In a toy robot's torso one gearbox swings both arms and also carries the main circuit board. Design its left half, on which the gears are stacked.

Datum: the crank shaft. Positions are (back, up); levels run to the left from the motor's axis.
- Other half: meets at level 4.2; 2 mm screws at (±8.5, 22.2).
- Crank shaft: 2 mm, with a 3 mm collar from level 15.3 to 17.3; the crank starts at 21.5.
- Gear pin: 2 × 20 mm at (0, 11.5), ending at level 15.8; gears up to 12.4.
- Motor: 20 × 15 mm, from 25 to 50 mm up.
- Torso: 2 mm screw at up 29, level 20.7, into a boss whose face is 10.5 mm back.
- Board: back face 17.6 mm forward; screws at up 11.5 and 42.5, level 20.5. A push button sits on it near up 9.5, level 3.7.
- Twin leads, 0.9 mm wires, pass at (−3.5, 39.5), (2, 25.1) and (3, 34.5), and must stay off the crank and its rod, which runs up past them from level 25.2.

Stalled, the output teeth push with 27 N.

Three jobs meet here: bearing, bracket and cable guide. One ABS moulding does all of them and saves separate brackets.

Inside, the floor is at level 15.5. A post up to 12.5 leaves the gears 0.1 mm and grips the pressed pin over 3.3 mm. The shaft's collar runs in a 3.12 mm bore, and the post round it ends 0.2 mm short of the crank.

For the torso there is an ear 1.4 mm thick with an open 2.2 mm fork, so the screw's way needs no slide in the mould. For the board, two tabs carry 4.2 mm posts that end at its back face. They point across the mould's main pull, so a slide forms them. A fin 1.6 mm thick stands 0.1 mm behind the board near the button and takes the thumb's push.

Three small forks with 0.8 mm gaps hold the twin leads. The forks are open toward crank and rod, and a 1.9 mm gap would let the leads slip out that way, as two wires abreast fill only 1.8 mm. In 0.8 mm the wires lie one behind the other, 1.8 mm deep in forks 2.9 mm high, and each is pinched by at least 0.1 mm.

The part in CadQuery (millimetres):

```python
"""Arm gear lid. A fin backs the main board behind the round button."""

import math
import cadquery as cq

DRAFT = 1.2
PIN_DRAFT = 0.7
LEAST_DRAFT = 0.55
GAP = 0.1  # between pieces that lie in each other
PIN_TIGHT = 0.02
SMALL_PILOT_D = 1.6
SMALL_CLEAR_D = 2.2
SMALL_BOSS_D = 4.2
COLLAR_D = 3
BUTTON_Z = 199
BOARD_Y = 17.6
BOARD_SCREW_X, BOARD_SCREW_Z, BOARD_TAB = 16.8, (201, 232), (9.4, 11, 2.6)  # it is screwed to tabs of the arm's gear case: their two levels and half height
CLIP_X, CLIPS = 16, [(-3.5, 229, 0.8, 0), (2, 214.6, 0.8, 90), (3, 224, 0.8, 90)]  # forks on the gear case for the leads: distance back, height over the floor, gap (0.8 pinches a 0.9 wire), turn
MODULE = 0.5
PINION_TEETH = 10
WHEEL_TEETH = 36
CENTRES = MODULE * (PINION_TEETH + WHEEL_TEETH) / 2
WHEEL_LEVEL = 4.5
STAGE = 2.7
GEAR_LONG = 5.2
GEAR_PIN_D = 2
BEARING_RUN = 0.12
MOTOR = (20, 15, 25)
MOTOR_SET = 13.5
CASE_WALL = 1.3
CASE_SEAM = 4.2
CASE_SCREW = (8.5, 10.7)
ARM_CASE = dict(crown=CENTRES, lid=15.5)
PIN_SINK = 0.3
CRANK_Z = 189.5
CRANK_SET = 3.7
CRANK_X = (17.8, 21.3)
EAR_X, EAR_Z, EAR_Y = 17, 218.5, 9


def tan(degrees):
    return math.tan(math.radians(degrees))


def rib(u0, u1, v0, v1, low, high, draft=DRAFT):
    """A block that has these sizes at high, and widens toward its root at low."""
    wide, deep, more = u1 - u0, v1 - v0, 2 * abs(high - low) * tan(draft)
    return (
        cq.Workplane("XY", origin=((u0 + u1) / 2, (v0 + v1) / 2, low))
        .rect(wide + more, deep + more)
        .workplane(offset=high - low)
        .rect(wide, deep)
        .loft(ruled=True)
    )


def post(d, low, high, at="XY", spot=(0, 0), draft=PIN_DRAFT):
    """A round post or hole, d across at high, which widens toward low."""
    plane = cq.Workplane(at).center(*spot).plane
    long = abs(high - low)
    return cq.Solid.makeCone(
        d / 2 + long * tan(draft), d / 2, long,
        plane.toWorldCoords((0, 0, low)), plane.zDir * math.copysign(1, high - low),
    )


def bore(d, mouth, end, at="XY", spot=(0, 0)):
    """A cored hole, d across at its mouth, with the least draft."""
    return post(d, end, mouth, at, spot, -LEAST_DRAFT)


WHEEL_ROOM = MODULE * (WHEEL_TEETH / 2 + 1) + 0.2
CASE_HALF = MOTOR[0] / 2 + 0.1


def case_plan(case, more, level):
    """The outline of the room in a gear case, or with more its outside."""
    knee = case["crown"] + 6
    lean = math.atan2(CASE_HALF - WHEEL_ROOM - 0.2, knee + WHEEL_ROOM)
    knee -= more * math.tan(lean / 2)
    half, low = WHEEL_ROOM + 0.2 + more * math.tan(math.pi / 4 - lean / 2), -WHEEL_ROOM - more
    side, top, r = CASE_HALF + more, case["crown"] + MOTOR_SET + MOTOR[2] + 0.1 + more, 0.4 + more
    bend = 0.97 * half  # the round end leaves only a short flat
    u, v = half + bend * math.sin(lean), low + bend * math.cos(lean)
    return (
        cq.Workplane("XY", origin=(0, 0, level))
        .moveTo(bend - half, low)
        .lineTo(half - bend, low)
        .tangentArcPoint((u, v), relative=False)
        .lineTo(side, knee)
        .lineTo(side, top - r)
        .tangentArcPoint((side - r, top), relative=False)
        .lineTo(r - side, top)
        .tangentArcPoint((-side, top - r), relative=False)
        .lineTo(-side, knee)
        .lineTo(-u, v)
        .tangentArcPoint((bend - half, low), relative=False)
        .close()
        .val()
    )


def case_block(case, more, high):
    """The case's outline raised from the seam to high, and narrowing that way."""
    less = (high - CASE_SEAM) * tan(LEAST_DRAFT)
    plans = [case_plan(case, more, CASE_SEAM), case_plan(case, more - less, high)]
    return cq.Workplane(obj=cq.Solid.makeLoft(plans, True))


def gear_lid(case, pin_post):
    """The gears' half. It lies underneath in assembly, with its pins upright for the gears to drop on; two ribs bear the motor."""
    crown, floor = case["crown"], case["lid"]
    face = crown + MOTOR_SET
    screws = [(s * CASE_SCREW[0], crown + CASE_SCREW[1]) for s in (-1, 1)]

    # a tray with the wall that the motor's face lies on and the screws' posts
    room = case_block(case, 0.13, floor)
    for spot in screws:
        room = room.cut(post(SMALL_BOSS_D + 0.2, floor + 1, CASE_SEAM, spot=spot))
    room = room.cut(rib(-15, 15, face - 1.3, face - 0.15, floor + 1, CASE_SEAM, LEAST_DRAFT))
    half = case_block(case, CASE_WALL + 0.13, floor + CASE_WALL).cut(room)

    for y in (5, 16):
        half = half.union(rib(-6, 6, face + y - 0.5, face + y + 0.5, floor + 0.1, MOTOR[1] / 2 + 0.05 + 2.5 if False else MOTOR[0] / 2 + 0.05 - 2.5))
    half = half.union(post(3.8, floor + 0.1, pin_post, spot=(0, crown)))
    half = half.cut(rib(-3, 3, face + MOTOR[2] - 1, face + MOTOR[2] + 3, 0, CASE_SEAM + 1))
    half = half.cut(
        cq.Workplane("XY", origin=(0, crown, pin_post - 1))
        .circle((GEAR_PIN_D - PIN_TIGHT) / 2)
        .extrude(floor + PIN_SINK - pin_post + 1)
    )
    for spot in screws:
        half = half.cut(bore(SMALL_CLEAR_D + 0.25, CASE_SEAM, floor + 2, spot=spot))
    return half


def case_ear(root):
    """A forked ear for the screw that holds the arm's gear case to the torso's back."""
    screw, v = EAR_X + CRANK_SET, EAR_Z - CRANK_Z
    fork = (
        cq.Workplane("YZ", origin=(0, v, screw + 1.95))
        .rect(2.2, 6.1)
        .extrude(20)
        .edges("|X and <Z")
        .fillet(1)
    )
    return rib(EAR_Y + 0.03, EAR_Y + 1.47, v - 3.2, v + 3.2, root, screw + 2.4, LEAST_DRAFT).cut(fork)


def board_posts(root):
    """Two tabs, each with a post for a screw of the main board; a side core forms the posts."""
    (back, front, half), level = BOARD_TAB, BOARD_SCREW_X + CRANK_SET
    return [
        rib(-front, -back, v - half, v + half, root, level + half, LEAST_DRAFT)
        .union(post(SMALL_BOSS_D, 0.2 - front, -BOARD_Y, "YZ", (v, level)))
        .cut(bore(SMALL_PILOT_D, -BOARD_Y, -front - 0.6, "YZ", (v, level)))
        for v in (z - CRANK_Z for z in BOARD_SCREW_Z)
    ]


def lead_clips(root):
    """Forks that pinch the twin leads' wires, one behind the other, and keep them on the case's side, away from crank and rod."""
    return [
        rib(u, u + 1, -1.2, 1.2, root, CLIP_X + CRANK_SET, LEAST_DRAFT)
        .rotate((0, 0, 0), (0, 0, 1), turn)
        .translate((y, z - CRANK_Z, 0))
        for y, z, gap, turn in CLIPS
        for u in (-gap / 2 - 1, gap / 2)
    ]


top, end, fin = ARM_CASE["lid"] + CASE_WALL, CRANK_SET + CRANK_X[0] - 0.2, BUTTON_Z - CRANK_Z - 3
lid = gear_lid(ARM_CASE, WHEEL_LEVEL + STAGE + GEAR_LONG + GAP)
lid = lid.union(post(5.4, top - 0.1, end)).union(case_ear(top - 0.1))
lid = lid.union(rib(GAP - BOARD_Y, -CASE_HALF - 0.6, fin - 0.8, fin + 0.8, CASE_SEAM, CASE_SEAM + 5, LEAST_DRAFT))
for piece in [*board_posts(top - 0.1), *lead_clips(top - 0.1)]:
    lid = lid.union(piece)
lid = lid.cut(cq.Workplane("XY").circle((COLLAR_D + BEARING_RUN) / 2).extrude(end + 1))

result = lid
```
